- Gives a small robot car its grip on hard floors, thin carpet and a ramp of 1 in 6. The car turns on the spot, so the tyre also scrubs sideways.
- Datum: the wheel's mid-plane and axis. The axis runs 33 mm above the floor.
- Rim: a plain bed of 48.8 mm diameter, 23 mm wide, between two lips of 52 mm diameter. The lips' inner faces lean outward to 23.6 mm apart at the top. The rim is 26.8 mm wide.
- The nearest fixed part is 14.7 mm inboard of the mid-plane.
- Load 2 N a wheel, with a pull of 5 N at the tread when the wheel is held by hand under power.
- It should be light, and fitted by hand without glue.
- Dusty rooms, no oil. 40,000 a year.

Grip on a ramp calls for soft rubber, and natural rubber stretches far enough to go over the rim's lips. It is compression moulded round a mandrel and stripped off.

The load is only 2 N, so the tyre can be hollow. Tread and sidewalls are 1.9 mm thick, which saves about 20 g against a solid tyre. The two beads are 2.2 mm wide and measure 47.2 mm inside. On the 48.8 mm bed they are stretched by 3 % and sit behind the lips. Whether that grip holds under full pull is to be tested.

The outside is 66 mm in diameter and crowned to a 33 mm radius, so the shoulders lie more than 2 mm lower than the middle. The car stands on the middle rows and scrubs little when it turns. There are 28 rows of six blocks, 0.7 mm deep, for carpet. The width is 26.1 mm over the sidewall rings, inside the rim's own width.

CAD program (CadQuery, mm):

```python
"""Tyre."""

from math import radians, sqrt, tan
import cadquery as cq

RIM_WIDE = 26.8
LIP_D = 52
LIP_THICK = 1.6
LIP_ROOT = 1.9
BARREL_D = 48.8
TYRE_D, TYRE_WIDE, TYRE_SHOULDER, TREAD_DEEP = 66, 25.8, 1.6, 0.7
TYRE_WALL, BEAD_WIDE, BEAD_GRIP = 1.9, 2.2, 0.8  # the beads are stretched 3 % on the barrel
BLOCKS, BLOCK_ANGLE, BLOCK_DRAFT, BLOCK_ROWS = 28, 9.4, 10, ((1.3, 3.9), (5.2, 7.7), (9, 12.6))
SEAM_WIDE, SEAM_HIGH, SIDEWALL_RING_R = 0.5, 0.15, 27.6
SIDES = (1, -1)  # either side of the mid-plane, along the axis
AXIS = ((0, 0, 0), (0, 1, 0))  # the wheel's axis, as seen on the XZ workplane


def tyre_section(under, half_wide, bore, corner):
    """The crowned section, so far under the tread, as a profile in radius and height."""
    crown = TYRE_D / 2 - under
    # Centre of the corner's arc, and where that arc meets the crown
    y = half_wide - corner
    x = sqrt((crown - corner) ** 2 - y**2)
    k = crown / (crown - corner)
    return (
        cq.Workplane("XZ")
        .moveTo(bore, -half_wide)
        .lineTo(x, -half_wide)
        .tangentArcPoint((k * x, -k * y), relative=False)
        .threePointArc((crown, 0), (k * x, k * y))
        .tangentArcPoint((x, half_wide), relative=False)
        .lineTo(bore, half_wide)
        .close()
    )


seat, bead, lip = BARREL_D / 2 - BEAD_GRIP, RIM_WIDE / 2 - LIP_ROOT, LIP_D / 2
reach = 3 * TREAD_DEEP
lean = reach * tan(radians(BLOCK_DRAFT))
blocks = cq.Workplane("XZ")
for a, b in BLOCK_ROWS:
    top = sqrt((TYRE_D / 2) ** 2 - ((a + b) / 2) ** 2)
    for way in SIDES:
        middle = way * (a + b) / 2
        blocks = blocks.polyline([
            (top - reach, middle - (b - a) / 2 - lean),
            (top + reach, middle - (b - a) / 2 + lean),
            (top + reach, middle + (b - a) / 2 - lean),
            (top - reach, middle + (b - a) / 2 + lean),
        ]).close()
blocks = (
    blocks.revolve(BLOCK_ANGLE, *AXIS)
    .intersect(
        tyre_section(0, TYRE_WIDE / 2 + TREAD_DEEP / 2, lip, TYRE_SHOULDER + TREAD_DEEP)
        .revolve(BLOCK_ANGLE, *AXIS)
    )
    .cut(
        tyre_section(2 * TREAD_DEEP, TYRE_WIDE / 2 - TREAD_DEEP / 2, seat, TYRE_SHOULDER)
        .revolve(BLOCK_ANGLE, *AXIS)
    )
)

tyre = tyre_section(TREAD_DEEP, TYRE_WIDE / 2, lip, TYRE_SHOULDER).revolve(360, *AXIS)

# Seam down the middle of the tread, and a ring on each sidewall
sunk = SEAM_WIDE / 2 - SEAM_HIGH
rings = (
    cq.Workplane("XZ")
    .pushPoints(
        [(TYRE_D / 2 - TREAD_DEEP - sunk, 0)]
        + [(SIDEWALL_RING_R, way * (TYRE_WIDE / 2 - sunk)) for way in SIDES]
    )
    .circle(SEAM_WIDE / 2)
    .revolve(360, *AXIS)
)

# Beads, which lie on the barrel behind the lips
beads = (
    cq.Workplane("XZ")
    .polyline([
        (seat, -bead),
        (BARREL_D / 2, -bead),
        (lip, LIP_THICK - RIM_WIDE / 2),
        (lip, RIM_WIDE / 2 - LIP_THICK),
        (BARREL_D / 2, bead),
        (seat, bead),
    ])
    .close()
    .revolve(360, *AXIS)
)

# The hollow, open to the barrel between the beads
inner_r = TYRE_D / 2 - TREAD_DEEP - TYRE_WALL
inner_half = TYRE_WIDE / 2 - TYRE_WALL
inner_edge = sqrt(inner_r**2 - inner_half**2)
hollow = (
    cq.Workplane("XZ")
    .moveTo(seat - 1, BEAD_WIDE - bead)
    .lineTo(lip, BEAD_WIDE - bead)
    .lineTo(lip + TYRE_WALL, -inner_half)
    .lineTo(inner_edge, -inner_half)
    .threePointArc((inner_r, 0), (inner_edge, inner_half))
    .lineTo(lip + TYRE_WALL, inner_half)
    .lineTo(lip, bead - BEAD_WIDE)
    .lineTo(seat - 1, bead - BEAD_WIDE)
    .close()
    .revolve(360, *AXIS)
)

tread = (
    cq.Workplane("XY")
    .polarArray(0, -BLOCK_ANGLE / 2, 360, BLOCKS)
    .eachpoint(lambda loc: blocks.val().moved(loc))
)

result = tyre.union(beads).union(rings).cut(hollow).union(tread)
```
